Keep fingers out of the heated nip on the feed side, to EN 1010-1. One per machine, 120 a year.

Measure from the heated roller's axis toward the feeder. The roller is 240 mm across and up to 130 °C hot; its front runs down into the nip with film on it. Overlapping sheets of up to 350 g/m² reach the nip over a flat plate, whose top lies 108 mm below the axis.

A 20 mm bar crosses the machine 142 mm out and 15 mm below the axis; its clamps rise to 1 mm above the axis. It carries two probes, 12 mm across, 280 mm either side of the middle and 41 mm below the axis. Their bodies end 124 mm out, and sprung tips go on to the roller. A clear cover over the feed wheels ends 149 mm out, 6 mm above the axis.

The side plates are 720 mm apart and can be tapped where you like.

The guard has to let sheets and film through but no hand. Its face stands 124 mm from the axis, so it is 4 mm off the shell at axis height, enough for film that already lies on the roller. Its lower edge leaves a slot of 6 to 7 mm above the feed plate, with the nip 124 mm further in. A 15 mm lip, bent up by 15°, leads curled sheet edges under it.

The top is folded back level, 4 mm above the axis. It meets the shell's surface at a right angle, so there is no narrowing wedge to draw a finger in. It reaches over the front of the bar and its clamps, and ends 3 mm short of the clear cover.

Two 14 mm holes pass the probes with 1 mm all round. The end flanges stop 9 mm under the bar and take two M5 screws each. Over these flanges the guard is 719 mm wide before coating. At 720 mm, the full distance between the side plates, it would have no room for the powder, which adds 0.1 to 0.2 mm. So 0.8 to 0.9 mm is left to put it in, and the screws then draw the flanges out to the plates.

Folded DC01, 1.2 mm thick, needs no tooling at 120 a year and doesn't soften beside the hot shell. It is powder-coated against rust.

The model, in FreeCAD:

```python
"""Nip guard. A channel, whose lip leads the sheets in. At the heated roller its top stands square to the shell, 4 off it, and roofs the sensor bar.

The origin is the foot of its face, 124 out from the heated roller's axis and 102 below it; x runs toward the feeder, z up.
SENSOR_BAR and HOT_GUARD are (x, z) in the machine, where that axis lies at (-535, 930).
"""

import math
import FreeCAD as App
import Part
from FreeCAD import Vector

X, Y, Z = Vector(1, 0, 0), Vector(0, 1, 0), Vector(0, 0, 1)


def polar(radius, degrees):
    return radius * math.cos(math.radians(degrees)), radius * math.sin(math.radians(degrees))


def about(middle, width):
    return middle - width / 2, middle + width / 2


CLEAR = {3: 3.4, 4: 4.5, 5: 5.5, 6: 6.6, 8: 9, 10: 11, 12: 13.5}
IN = 360
SHEET = 1.2
SENSOR_BAR = (-393, 915)
NIP_SLOT = 6  # the sheets pass under a guard into each nip
HOT_GUARD = (-411, 822 + NIP_SLOT)
ROLLER_SENSORS_Y = about(0, 560)
GUARD_Y = IN - 4
FLANGE_Y = IN - 0.5  # room for the powder; the screws draw the flanges out to the side plates
SENSOR_REACH = 26


def outline(corners):
    """A face inside corners (point, radius), in XY."""
    points, turns, edges = [point for point, _ in corners], [], []
    for k, (point, radius) in enumerate(corners):
        if not radius:
            turns.append([point])
            continue
        back = (points[k - 1] - point).normalize()
        ahead = (points[(k + 1) % len(points)] - point).normalize()
        half = math.acos(back.dot(ahead)) / 2
        reach, rise = radius / math.tan(half), radius / math.sin(half) - radius
        turns.append([point + back * reach, point + (back + ahead).normalize() * rise, point + ahead * reach])
    for turn, following in zip(turns, turns[1:] + turns[:1]):
        if len(turn) == 3:
            edges.append(Part.Arc(*turn).toShape())
        if (following[0] - turn[-1]).Length > 1e-6:
            edges.append(Part.LineSegment(turn[-1], following[0]).toShape())
    return Part.Face(Part.Wire(edges))


def folded(path, t):
    """A folded sheet's section, in XY. The metal lies left of the path, and each fold turns left with an inside radius of t."""
    points = [Vector(u, v, 0) for u, v in path]
    lefts = [Z.cross(b - a).normalize() for a, b in zip(points, points[1:])]
    this, other = [], []
    for k, point in enumerate(points):
        before, after = lefts[max(k - 1, 0)], lefts[min(k, len(lefts) - 1)]
        across = point + (before + after) * (t / (1 + before.dot(after)))
        fold = 0 < k < len(points) - 1
        this.append((point, 2 * t if fold else 0))
        other.append((across, t if fold else 0))
    return outline(this + other[::-1])


corner = HOT_GUARD
high = 106

section = folded([(22, high), (0, high), (0, 0), polar(15, 15)], SHEET)
section.Placement = App.Placement(Vector(0, -GUARD_Y, 0), App.Rotation(X, 90))
channel = section.extrude(Y * (2 * GUARD_Y))

section = folded([(22, FLANGE_Y), (0, FLANGE_Y), (0, -FLANGE_Y), (22, -FLANGE_Y)], SHEET)
section.translate(Vector(0, 0, 6))
flanges = section.extrude(Z * (68 - 6))  # the flanges stop under the sensor bar

guard = channel.fuse(flanges).removeSplitter()

holes = [Part.makeCylinder(CLEAR[5] / 2, 2 * IN, Vector(13, -IN, z), Y) for z in (16, 52)]
sensor_z = SENSOR_BAR[1] - SENSOR_REACH - corner[1]
holes += [Part.makeCylinder(14 / 2, SHEET, Vector(0, y, sensor_z), X) for y in ROLLER_SENSORS_Y]

result = guard.cut(holes).removeSplitter()
Part.show(result)
```
